Rain runs down a robot's mast to the deck. There a metal collar covers the hole. Its foot needs a seal against the deck.

- Mast: 80 mm in diameter; all sizes are centred on its axis.
- The collar is 120 mm across. Its foot is a flat ring from 113 to 119 mm in diameter.
- The deck below is painted ABS, level, but made of two pieces: a joint 0.5 mm wide passes under the foot. A foam gasket under the deck closes that joint from below.
- The collar slides on the mast. It is pressed down and then locked by a set screw, so the seal's thickness is free.
- At service the collar is slid up, and the seal must come up with it.
- Sun, frost and standing water.
- 200 a year.

EPDM stands sun, ozone and frost, so the seal can stay in the open for years. It must be soft closed-cell sponge, not solid rubber. It is a plain flat ring, laser cut from sheet; an outline this simple needs no die at this volume.

The outside is 120 mm, flush with the collar, so no edge shows or catches. The bore is 111 mm, a millimetre inside the foot's inner edge on each side, so the whole foot bears on rubber even if the ring is glued on slightly off centre.

I choose 1.5 mm. Pressed to 1.2 it is squeezed by 20%, enough to follow small steps between the two deck pieces. The foot's flat has 1093 mm². Soft sponge takes about 0.05 MPa for this squeeze, so some 55 N, which a hand can press and the set screw can hold. Solid EPDM of 60 Shore A would take at least 0.7 MPa, or some 770 N. The ring bridges the joint but does not fill it; water that runs along the joint under the ring is left to the foam gasket below the deck. A thinner sheet would have less travel to give.

The model, in CadQuery:

```python
"""Collar gasket."""

import cadquery as cq

COLLAR_GASKET = (111, 120, 1.5)


def make_sleeve(bore, outside, length):
    return cq.Workplane("XY").circle(outside / 2).circle(bore / 2).extrude(length)


result = make_sleeve(*COLLAR_GASKET)
```
